A clamp has ten thin discs turning with a drum, and between each two of them a fixed disc 0.4 mm thick. Your part sets the turning discs apart at the drum, so that every fixed disc has 0.05 mm free on each side when the clamp is off.

The stack is bolted to the drum's end face, 90 mm outside and 55.5 inside. Twelve places are equally spaced on a 73 mm circle: ten M8 screws, tightened to about 24 kN each, and two 8 mm dowels. The fixed discs begin at 116 mm diameter. Up to 800 Nm passes from the discs to the drum by friction in this stack. Errors add up over nine spacers. It runs in oil. Each table has 18, which makes 5,400 a year.

The gap needed is 0.4 + 2 × 0.05 = 0.5 mm, and that is the whole thickness. With nine in a row, evenness counts most, so I cut them from hardened precision spring-steel strip, which comes rolled to a close thickness and needs no grinding.

The outline is a flat ring matching the drum's face, 55.5 to 90 mm, which gives the friction joint all the area there is and stays well inside the fixed discs. The ten screws press 240 kN onto about 3,180 mm², or 75 MPa, far below what hardened strip bears.

All twelve holes are 9 mm, for screws and dowels alike, so the ring fits in any of twelve positions and either way up. At least 4 mm of steel remains around each hole. Laser cutting needs no press tool, and the shape is flat with no narrow webs.

The part in CadQuery (millimetres):

```python
"""Inner spacer."""

from math import cos, radians, sin
import cadquery as cq

CLEAR = {5: 5.5, 6: 6.6, 8: 9, 10: 11}
WHEEL_BORE = 55.5
SPACER_T = 0.5
DRUM_D = 90


def polar(r, angle):
    return r * cos(radians(angle)), r * sin(radians(angle))


def circle_of(d, count, start=0):
    return [polar(d / 2, start + 360 * i / count) for i in range(count)]


WHEEL_HOLES = circle_of(73, 12)
bore = WHEEL_BORE
d = DRUM_D
thickness = SPACER_T
holes = WHEEL_HOLES
screw = 8

flat = (
    cq.Workplane("XY")
    .circle(d / 2)
    .circle(bore / 2)
    .extrude(thickness)
    .cut(
        cq.Workplane("XY")
        .pushPoints(holes)
        .circle(CLEAR[screw] / 2)
        .extrude(thickness)
    )
)

result = flat
```
